Holds one end of a fixed toothed belt on top of a steel beam. A carriage pulls itself along this belt.

Datum: centre of the underside, x along the belt, z up.

- Belt: HTD 8M, 25 mm wide, teeth down, tooth height 3.4 mm. The land between its teeth lies at z = 14.
- Beam: flat, with M6 threads at x = 0, y = ±35.
- A clamping plate holds the belt down with four M5 screws at x = ±18, y = ±21.
- Two M5 draw screws pull the anchor along x to tension the belt. They lie at y = ±32, z = 5.
- Adjustment: more than one belt pitch.
- Carriage's pull: 1.1 kN peak, reversing. To keep the slack side taut, the belt is pretensioned to about as much again, so an anchor bears up to 2.2 kN, always toward the carriage.
- The same piece serves both belt ends: 400 a year.

The belt's own teeth should carry the pull, so I mill seven matching grooves at 8 mm pitch. Each takes 2200 / 7 = 314 N. They are 3.6 mm deep, which leaves 0.2 mm under the teeth. A channel 25.2 mm wide and 1 mm deep keeps the belt straight.

The raised middle is 56 x 56 and 15 mm high, with four M5 threads for the clamping plate. Ears 10 mm thick carry the M6 screws in slots that allow 10 mm of travel, against a pitch of 8 mm. With 8 kN in each screw and a friction of 0.15, the ears hold 2.4 kN, against a pull of 2.2 kN. That leaves little to spare, and a bare M6 head over a slot rests on only 13 mm²: at 620 MPa it would sink into the S235 and lose its grip. So each screw needs a steel washer, 12 mm across and 1.6 mm thick, which brings this down to 210 MPa. The screws are then M6 x 20, to reach right through the beam's 6 mm wall.

The washers add no grip, and at a friction of 0.13 the ears would hold only 2.1 kN and slip. So friction must not hold the anchors alone. The belt is tensioned at one end only, and there the draw screws stay tight and hold the anchor. At the other end the anchor is set with the outer ends of its slots against the M6 screws, so that the belt can't pull it any further toward the carriage.

The draw threads are 15 mm deep and their drilled ends stop about 2 mm short of the slots. S235 flat bar is strong enough, and milling gives grooves, ears and slots.

The model, in build123d:

```python
"""Belt anchor."""

from math import radians, tan
from build123d import *

X = Vector(1, 0, 0)
Z = Vector(0, 0, 1)
CUT = Mode.SUBTRACT
PITCH = {3: 0.5, 4: 0.7, 5: 0.8, 6: 1, 8: 1.25, 10: 1.5, 16: 2}
CLEARANCE = {3: 3.4, 4: 4.5, 5: 5.5, 6: 6.6, 8: 9, 10: 11, 16: 17.5}
HTD = {8: (2.2, 3.4, 5.0, 0.686), 5: (1.5, 2.1, 3.0, 0.572)}  # belt by pitch: back, tooth height, tooth width, pitch line over the land
BELT_W, ANCHOR_L, ANCHOR_W, ANCHOR_H, ANCHOR_EAR = 25, 56, 84, 14, 10


def both(half):
    return (-half, half)


def grid(xs, ys, zs):
    xs, ys, zs = ([v] if isinstance(v, (int, float)) else v for v in (xs, ys, zs))
    return [(x, y, z) for x in xs for y in ys for z in zs]


def moved(points, by):
    return [tuple(Vector(p) + by) for p in points]


def frame(at, z_dir, x_dir=None):
    return Location(Plane(origin=at, x_dir=x_dir, z_dir=z_dir))


ANCHOR_HOLES = grid(0, both(35), 0)
ANCHOR_COVER_HOLES = grid(both(18), both(21), 0)
DRAW_HOLES = grid(0, both(32), 5)


def bar(xs, ys, zs, mode=Mode.ADD):
    with Locations(tuple(sum(span) / 2 for span in (xs, ys, zs))):
        Box(*(abs(b - a) for a, b in (xs, ys, zs)), mode=mode)


def rods(points, way, d, length, mode=Mode.ADD):
    with Locations(*[frame(p, way) for p in points]):
        Cylinder(d / 2, length, align=(Align.CENTER, Align.CENTER, Align.MIN), mode=mode)


def drill(points, way, d, depth, blind=False):
    """Holes that run along way; a blind one ends in the drill's point."""
    rods(points, way, d, depth, CUT)
    if blind:
        with Locations(*[frame(p, way) for p in moved(points, way * depth)]):
            Cone(d / 2, 0, d / 2 / tan(radians(59)), align=(Align.CENTER, Align.CENTER, Align.MIN), mode=CUT)


def tap(points, way, m, depth, pitch=None):
    """Blind threads, drilled three pitches deeper."""
    pitch = pitch or PITCH[m]
    drill(points, way, round(m - pitch + 0.01, 1), depth + 3 * pitch, blind=True)
    drill(points, way, m, depth)


_, height, width, _ = HTD[8]
with BuildPart() as p:
    bar(both(ANCHOR_L / 2), both(ANCHOR_W / 2), (0, ANCHOR_EAR))
    bar(both(ANCHOR_L / 2), both(ANCHOR_L / 2), (0, ANCHOR_H + 1))
    bar(both(ANCHOR_L / 2), both(BELT_W / 2 + 0.1), (ANCHOR_H, ANCHOR_H + 1), CUT)
    with BuildSketch(Plane.XY.offset(ANCHOR_H - height - 0.2)):  # HTD 8M teeth
        with GridLocations(8, 0, 7, 1):
            SlotCenterToCenter(BELT_W, width + 0.4, rotation=90)
    extrude(amount=ANCHOR_H, mode=CUT)
    with BuildSketch():  # the slots let the anchor be drawn along
        with Locations(*ANCHOR_HOLES):
            SlotCenterToCenter(10, CLEARANCE[6])
    extrude(amount=ANCHOR_EAR, mode=CUT)
    drill(ANCHOR_COVER_HOLES, Z, 5, ANCHOR_H + 1)
    tap(moved(DRAW_HOLES, X * ANCHOR_L / 2), -X, 5, 15)

result = p.part
```
